On a robot's forearm a servo motor drives a toothed belt behind the wall, and this piece carries the motor on a faced pad and lets it shift 5 mm either way along the arm to tension the belt. From the motor's axis at mid-travel: the motor has a flange 100 mm square, a 95 mm pilot, 4 mm high, and four M8 screws on a 115 mm circle; on the wall side a bearing housing with a 50 mm spigot, 5 mm long, and four M5 screws on a 70 mm circle must line up with the motor's shaft. A 32 mm conduit runs along the arm 68 mm above the axis, with its centre 36 mm off the pad; the belt pulls with about 1 kN, 107 mm behind the pad, and 200 arms are built a year.

Alignment decides this part. The motor's shaft and the extra bearing share one line, so the 95 mm and 50 mm seats are bored in one set-up, from the same side. The blank comes off the laser, in 10 mm S235: 124 × 180 mm, with four slots and a rough hole for the bores. The eight threads are drilled and tapped in a jig.

The slots are 9 mm wide and allow ±5 mm for M8 screws. The lower pair lies 63 mm below the axis, clear of the motor. The upper pair lies 93 mm above it, so a key reaches the heads past the conduit, whose edge is at 84 mm.

The motor's recess is 4.5 mm deep for its 4 mm pilot and leaves 5.5 mm of plate, enough for the M5 threads of the housing. Even at 10 kN a screw, friction holds 4 × 10 × 0.15 = 6 kN against the belt's 1 kN.

CAD program (FreeCAD, mm):

```python
"""Motor plate. Its two bores, cut in one set-up, put the pulley's bearing in line with the motor."""

import math
import FreeCAD as App
import Part
from FreeCAD import Vector

CLEARANCE = {3: 3.4, 4: 4.5, 5: 5.5, 6: 6.6, 8: 9, 10: 11, 12: 13.5, 16: 17.5}  # ISO 273


def polar(r, angle, centre=(0, 0)):
    return centre[0] + r * math.cos(math.radians(angle)), centre[1] + r * math.sin(math.radians(angle))


def circle_of(d, count, start=0.0, centre=(0, 0)):
    return [polar(d / 2, start + 360 * k / count, centre) for k in range(count)]


MOTOR_PILOT = 95
MOTOR_BOLTS = (115, 8)  # circle, thread
PILOT_HEIGHT = 4
MOTOR_PLATE = (124, (-76, 104), 10)  # length, lower and upper edge, thickness
MOTOR_SLOTS, SLOT_TRAVEL = [(u, v) for u in (-45, 45) for v in (-63, 93)], 5  # the upper screws lie clear above the conduit
SLOT_SCREW = 8
HOUSING_BOLTS = (70, 5)  # circle, thread
HOUSING_SPIGOT = (50, 5)


def seat(d, mouth, floor, lead):
    """A bored seat with a lead-in; mouth and floor lie along its axis."""
    profile = [(0, mouth + 1), (d / 2 + lead + 1, mouth + 1), (d / 2, mouth - lead), (d / 2, floor), (0, floor)]
    points = [Vector(r, 0, z) for r, z in profile]
    face = Part.Face(Part.makePolygon(points + points[:1]))
    return face.revolve(Vector(0, 0, 0), Vector(0, 0, 1), 360)


def slot(u, v, travel, d, thick):
    r = d / 2
    edges = [
        Part.LineSegment(Vector(u - travel, v - r, -1), Vector(u + travel, v - r, -1)),
        Part.Arc(Vector(u + travel, v - r, -1), Vector(u + travel + r, v, -1), Vector(u + travel, v + r, -1)),
        Part.LineSegment(Vector(u + travel, v + r, -1), Vector(u - travel, v + r, -1)),
        Part.Arc(Vector(u - travel, v + r, -1), Vector(u - travel - r, v, -1), Vector(u - travel, v - r, -1)),
    ]
    return Part.Face(Part.Wire([e.toShape() for e in edges])).extrude(Vector(0, 0, thick + 2))


def motor_plate_blank():
    length, (low, high), thick = MOTOR_PLATE
    plate = Part.makeBox(length, high - low, thick, Vector(-length / 2, low, 0))
    plate = plate.makeFillet(6, [e for e in plate.Edges if abs(e.CenterOfMass.z - thick / 2) < 1e-6])
    for u, v in MOTOR_SLOTS:
        plate = plate.cut(slot(u, v, SLOT_TRAVEL, CLEARANCE[SLOT_SCREW], thick))
    return plate


thick = MOTOR_PLATE[2]
pilot_floor = thick - PILOT_HEIGHT - 0.5

plate = motor_plate_blank()
plate = plate.cut(seat(MOTOR_PILOT, thick, pilot_floor, 0.5))
plate = plate.cut(seat(HOUSING_SPIGOT[0], pilot_floor, -0.5, 0.5))

# threaded through holes, at the thread's full diameter
for (d, m), start in ((MOTOR_BOLTS, 45), (HOUSING_BOLTS, 0)):
    for u, v in circle_of(d, 4, start):
        plate = plate.cut(Part.makeCylinder(m / 2, thick + 2, Vector(u, v, -1)))

result = plate.removeSplitter()
Part.show(result)
```
